Outer drum section for a robot's drive wheel, ten a year. z runs outward along the axis from the wheel's inner face.

At z 15 it meets a flat wheel centre of radius 108. Three 4.2 mm tapping screws come through that centre at radius 87, at 60, 180 and 300 degrees, and reach 10 mm past it. A rubber tyre row lies round this part from z 16 to z 30, bore radius 108.1, with 16 inward keys, the first at 0 degrees: 6 mm bulbs at radius 104.5 on 4 mm necks, slid in along z. The wheel centre's own row, with its keys in line with these, runs 1 mm onto this part, up to z 16. The tyre's base is at radius 114 and must not walk off outward. Inside sits a trim disc of radius 94, its face at z 32, with three notches round the screws, 25 mm wide at radius 78 and flaring outward by 32 degrees a side; they must stop it turning.

The lugs of the two rows alternate, so one row at times passes on the wheel's whole push, up to 92 N. Sun, wet grass, kerbs.

It has to hold a tyre row, clamp to the wheel centre and key the trim, all in one ring. I print it in ASA on its outer face, with the beads running round, so the thin lip comes out solid.

The drum is 108 in radius and 15 long, then a 2 mm lip rises to radius 113. That stops the tyre from walking off and stays below its 114 mm base. Sixteen grooves take the keys with 0.1 mm all round for adhesive. The ring is hollow from behind to save weight, so a solid block backs each groove; otherwise the undercut would break through the thin wall.

Three tabs reach in to radius 78 and fill the trim's notches with 0.4 mm of play. They also give the screws their depth: 3.3 mm pilot holes, 12 deep for 10 mm of screw. The bore's radius of 94.4 clears the trim.

The model, in build123d:

```python
"""Wheel ring; z = 0 lies on the face that meets the wheel centre, at z 15 of the wheel."""

import math
from build123d import *

PILOT = {2.2: 1.7, 2.9: 2.3, 3.5: 2.8, 4.2: 3.3}
WHEEL_W = 32
DRUM_R = 108
SIDE_R = 113
SHIELD_T = 2
CENTRE_T = 13
RING_LIP_T = 2
RING_Z = SHIELD_T + CENTRE_T
TREAD_KEYS, TREAD_KEY_D, TREAD_KEY_NECK, TREAD_KEY_R, BOND_T = 16, 6, 4, 104.5, 0.1  # bulbs on necks lock the tread into the drum, and it is bonded all round
TRIM_R = 94
TRIM_GAP = 0.4
TAB_R, TAB_HALF, TAB_FLARE, TABS, TAB_SCREW_R = 78, 12, 32, 3, 87
UP = (0, 0, 1)
DOWN = (0, 0, -1)
ON, UNDER = (Align.CENTER, Align.CENTER, Align.MIN), (Align.CENTER, Align.CENTER, Align.MAX)


def seat(x, y, z, way=UP):
    """A place whose z looks along way; screws and holes go in against it."""
    return Plane((x, y, z), x_dir=(0, 1, 0) if way[0] else (1, 0, 0), z_dir=way).location


def level(points, z, way=UP):
    return [seat(x, y, z, way) for x, y in points]


def circle(radius, count, start=0):
    return [(radius * math.cos(a), radius * math.sin(a)) for a in (math.radians(start + 360 * k / count) for k in range(count))]


def drill(places, d, depth):
    with Locations(*places):
        Cylinder(d / 2, depth, align=UNDER, mode=Mode.SUBTRACT)


def rounded(corners, inset=0.0, plane=Plane.XY):
    """The face inside corners (x, y, radius), which run anticlockwise, drawn in by inset all round."""
    stops = []
    for before, here, after in zip(corners[-1:] + corners[:-1], corners, corners[1:] + corners[:1]):
        a, b = (Vector(here[:2]) - Vector(before[:2])).normalized(), (Vector(after[:2]) - Vector(here[:2])).normalized()
        point = Vector(here[:2]) + Vector(-a.Y - b.Y, a.X + b.X) * (inset / (1 + a.dot(b)))
        turn = math.atan2(a.cross(b).Z, a.dot(b))
        radius = here[2] and max(here[2] - math.copysign(1, turn) * inset, 0.8)
        run, rise = radius * math.tan(abs(turn) / 2), radius * (1 / math.cos(turn / 2) - 1)
        stops.append([point - a * run, point + (b - a).normalized() * rise, point + b * run] if radius else [point])
    edges = []
    for here, after in zip(stops, stops[1:] + stops[:1]):
        if len(here) > 1:
            edges.append(Edge.make_three_point_arc(*here))
        edges.append(Edge.make_line(here[-1], after[0]))
    return plane.from_local_coords(Face(Wire(edges)))


def turned(profile, mode=Mode.ADD):
    """Revolves corners (radius, z) or (radius, z, fillet) about z."""
    revolve(rounded([(*p, 0)[:3] for p in profile], plane=Plane.XZ), Axis.Z, mode=mode)


TAB_POINTS = circle(TAB_SCREW_R, TABS, 60)


def tread_keys(gap=0.0):
    """The tread's keys, or with gap their grooves in the drum"""
    with BuildSketch() as sketch:
        with PolarLocations(TREAD_KEY_R, TREAD_KEYS):
            Circle(TREAD_KEY_D / 2 + gap)
            Rectangle(DRUM_R + 1 - TREAD_KEY_R, TREAD_KEY_NECK + 2 * gap, align=(Align.MIN, Align.CENTER))
    return sketch.sketch


def tabs(gap=0.0):
    """The three tabs of the wheel ring, or with gap the notches that they key in the trim."""
    far = TRIM_R + 6
    wide = TAB_HALF + (far - TAB_R) * math.tan(math.radians(TAB_FLARE))
    with BuildSketch() as sketch:
        with PolarLocations(0, TABS, 60):
            add(rounded([(TAB_R, -TAB_HALF, 4), (far, -wide, 0), (far, wide, 0), (TAB_R, TAB_HALF, 4)], -gap))
    return sketch.sketch


h, bore = WHEEL_W - RING_Z, TRIM_R + TRIM_GAP
with BuildPart() as part:
    turned([(bore, 0), (DRUM_R - 0.8, 0), (DRUM_R, 0.8), (DRUM_R, h - RING_LIP_T), (SIDE_R, h - RING_LIP_T), (SIDE_R, h - 1.5), (SIDE_R - 1.5, h), (bore, h)])
    extrude(tabs(), h)
    turned([(bore + 2.4, 0), (DRUM_R - 2.4, 0), (DRUM_R - 2.4, h - RING_LIP_T), (bore + 2.4, h - RING_LIP_T)], Mode.SUBTRACT)
    with PolarLocations((bore + DRUM_R) / 2, TREAD_KEYS):
        Box(DRUM_R - bore - 3, 2 * TREAD_KEY_D, h - 1, align=ON)
    extrude(tread_keys(BOND_T), h - RING_LIP_T, mode=Mode.SUBTRACT)
    drill(level(TAB_POINTS, 0, DOWN), PILOT[4.2], 12)

result = part.part
```
